Two of these links, one on each side of a 3 mm lever and a 3 mm crank, push a prosthetic finger shut. Their pivots are 44.17 mm apart and end in 2.5 mm necks, which must finish flush with the link's outer face, since a slot wall runs 0.2 mm away. The pair carries up to 770 N in compression during a hard tug and 290 N in daily use. A fixed plate in the same layer comes within 2 mm of the line between the pivots, halfway along, when the hand is pulled hard shut. Sweat and splashes are normal; 40 links are made a year.

Buckling decides the section. Each link takes 385 N. A strut 3 mm wide and 1.5 mm thick, pinned at 44.17 mm, has a sideways Euler load of π² × 193,000 × 0.84 / 44.17² = 820 N. That is 182 MPa, too near the 205 MPa yield of annealed 304 for Euler to hold. Johnson's formula gives 205 × (1 − 205 / (4 × 182)) = 147 MPa, so the strut buckles at about 660 N, 1.7 times the load. In 1 mm sheet it would buckle at about 240 N. Plain compression is only 86 MPa, so 304 is strong enough and resists sweat.

The 3 mm width keeps the edge 1.5 mm from the pivot line, clear of the fixed plate. The ends widen to eyes of 3 mm radius, with 2 mm fillets into the shank.

The blank is laser-cut. Both 2.5 mm holes are then reamed in one jig, because two links of unequal length would fight each other. A countersink 0.5 mm deep on the outer face takes the peened neck, so nothing stands proud.

The part in FreeCAD (millimetres):

```python
"""Push link."""

import FreeCAD as App
import Part
from FreeCAD import Vector
from math import cos, dist, radians, sin, sqrt


def polar(r, angle, at=(0, 0)):
    return at[0] + r * cos(radians(angle)), at[1] + r * sin(radians(angle))


THIN_SHEET = 1.5
PUSH_RIVET = (3.5, 2.5)
RIVET_SINK = 0.5  # depth of the countersinks that its ends are peened into
CRANK_PIN = polar(9, 188)
FULCRUM = (-14.5, -43)
LEVER_TILT, LEVER_PIN = 31.5, polar(11.5, 143.5)  # the lever's droop when open, and its pin for the push links, from the fulcrum
PUSH_W, PUSH_EYE_R, PUSH_BLEND = 3, 3, 2


def turned_by(point, angle, at=(0, 0)):
    return polar(point[1], angle + 90, polar(point[0], angle, at))


PUSH_FOOT = turned_by(LEVER_PIN, LEVER_TILT, FULCRUM)
PUSH_L = dist(PUSH_FOOT, CRANK_PIN)
PUSH_HOLES = [((x, 0), PUSH_RIVET[1]) for x in (0, PUSH_L)]


def rivet_holes(holes):
    """Cutters for the holes of a thin plate that take rivets, countersunk on its outer face."""
    cutters = []
    for (x, y), d in holes:
        r = d / 2
        profile = Part.makePolygon([
            Vector(0, 0, 0),
            Vector(r, 0, 0),
            Vector(r, 0, THIN_SHEET - RIVET_SINK),
            Vector(r + RIVET_SINK, 0, THIN_SHEET),
            Vector(0, 0, THIN_SHEET),
            Vector(0, 0, 0),
        ])
        cutter = Part.Face(profile).revolve(Vector(0, 0, 0), Vector(0, 0, 1), 360)
        cutters.append(cutter.translated(Vector(x, y, 0)))
    return cutters


def eye_end(x, side):
    """The outline of an eye and its two blends into the bar, which lies to the given side (1 or -1)."""
    eye = Vector(x, 0, 0)
    reach = PUSH_EYE_R + PUSH_BLEND
    blend_y = PUSH_W / 2 + PUSH_BLEND
    blend_x = sqrt(reach**2 - blend_y**2)
    edges, touches = [], []
    for up in (1, -1):
        centre = Vector(x + side * blend_x, up * blend_y, 0)
        to_eye = (eye - centre) * (1 / reach)
        to_bar = Vector(0, -up, 0)
        halfway = (to_eye + to_bar).normalize()
        touch = centre + to_eye * PUSH_BLEND
        edges.append(Part.Arc(centre + to_bar * PUSH_BLEND, centre + halfway * PUSH_BLEND, touch).toShape())
        touches.append(touch)
    edges.append(Part.Arc(touches[0], Vector(x - side * PUSH_EYE_R, 0, 0), touches[1]).toShape())
    return edges, blend_x


left, inset = eye_end(0, 1)
right, inset = eye_end(PUSH_L, -1)
sides = [
    Part.LineSegment(Vector(inset, y, 0), Vector(PUSH_L - inset, y, 0)).toShape()
    for y in (-PUSH_W / 2, PUSH_W / 2)
]
plan = Part.Face(Part.Wire(Part.sortEdges(left + right + sides)[0]))
link = plan.extrude(Vector(0, 0, THIN_SHEET))
for cutter in rivet_holes(PUSH_HOLES):
    link = link.cut(cutter)

result = link
Part.show(result)
```
